This is the fixed inner length of a drone's folding arm. Distances are from its inner end.

- Outside diameter 55 mm, to suit the clamps.
- A bonded clamp holds the first 80 mm; its M6 locating screw enters from below at 40 mm.
- A brace collar has an M5 locating screw from below at 372 mm.
- A hinge closes the outer end at 555 mm. Its spigot, turned to suit the bore, takes M6 screws from below at 475, 489 and 511 mm, and an M5 stud from above at 513 mm.
- Twisted leads need a clear bore of 40 mm.
- Worst load: 752 N upward, acting 1,237 mm from the inner end.
- Cost matters more than the last few hundred grams.
- Outdoor use; 300 a year.

The load bends the tube most at the clamp's mouth: 752 N × 1.157 m = 870 N m. The diameter is given, so the choices left are the material and the wall.

Drawn 7075-T6 yields near 480 MPa and only needs sawing, drilling and then anodising, since it pits outdoors when bare; that still suits the cost aim better than carbon. With a 2.5 mm wall the clamp's mouth sees 168 MPa. The harder place is the brace collar's hole, on the tension side: 126 MPa there becomes about 380 MPa at the hole's edge. A 2 mm wall would bring that to about 460 MPa, with almost nothing in hand.

The bore is 50 mm, which leaves room for the leads. The holes are 6.2 and 5.2 mm for the two locating screws, 6.6 mm for the hinge screws and 5.5 mm for the stud. They are drilled in one jig, so that they line up along the tube.

The part in build123d (millimetres):

```python
"""Inner tube."""

from build123d import *

CLEAR = {3: 3.4, 4: 4.5, 5: 5.5, 6: 6.6, 8: 9.0}
LOCATOR_HOLE = 5.2  # in a tube, for the tip of an M5 locating screw
ARM_D = 55
INNER_WALL = 2.5
ROOT_R = 203
ROOT_L = 80
ROOT_LOCATOR_HOLE = 6.2
ARM_START = ROOT_R - ROOT_L / 2
NODE_R = 535
SEAM_R = 740
FIXED_HEAD = 22
FIXED_SCREWS = (-102, -88, -66)
INNER_L = SEAM_R - FIXED_HEAD - ARM_START
STUD_X = -64
DOWN = (Align.CENTER, Align.CENTER, Align.MAX)


def facing(origin, normal):
    """The place of a feature on a face with that outward normal."""
    return Location(Plane(origin, z_dir=normal))


def hole(d, depth):
    Cylinder(d / 2, depth, align=DOWN, mode=Mode.SUBTRACT)


TOP, BOTTOM = (-1, 0, 0), (1, 0, 0)  # of a tube that is laid along an arm
INNER_HOLES = ([(ROOT_L / 2, BOTTOM, ROOT_LOCATOR_HOLE), (NODE_R - ARM_START, BOTTOM, LOCATOR_HOLE), (SEAM_R - ARM_START + STUD_X, TOP, CLEAR[5])]
               + [(SEAM_R - ARM_START + x, BOTTOM, CLEAR[6]) for x in FIXED_SCREWS])
d = ARM_D
wall = INNER_WALL
length = INNER_L
holes = INNER_HOLES

with BuildPart() as part:
    with BuildSketch():
        Circle(d / 2)
        Circle(d / 2 - wall, mode=Mode.SUBTRACT)
    extrude(amount=length)
    for z, normal, size in holes:
        with Locations(facing(Vector(0, 0, z) + Vector(normal) * d / 2, normal)):
            hole(size, d / 2)

result = part.part
```
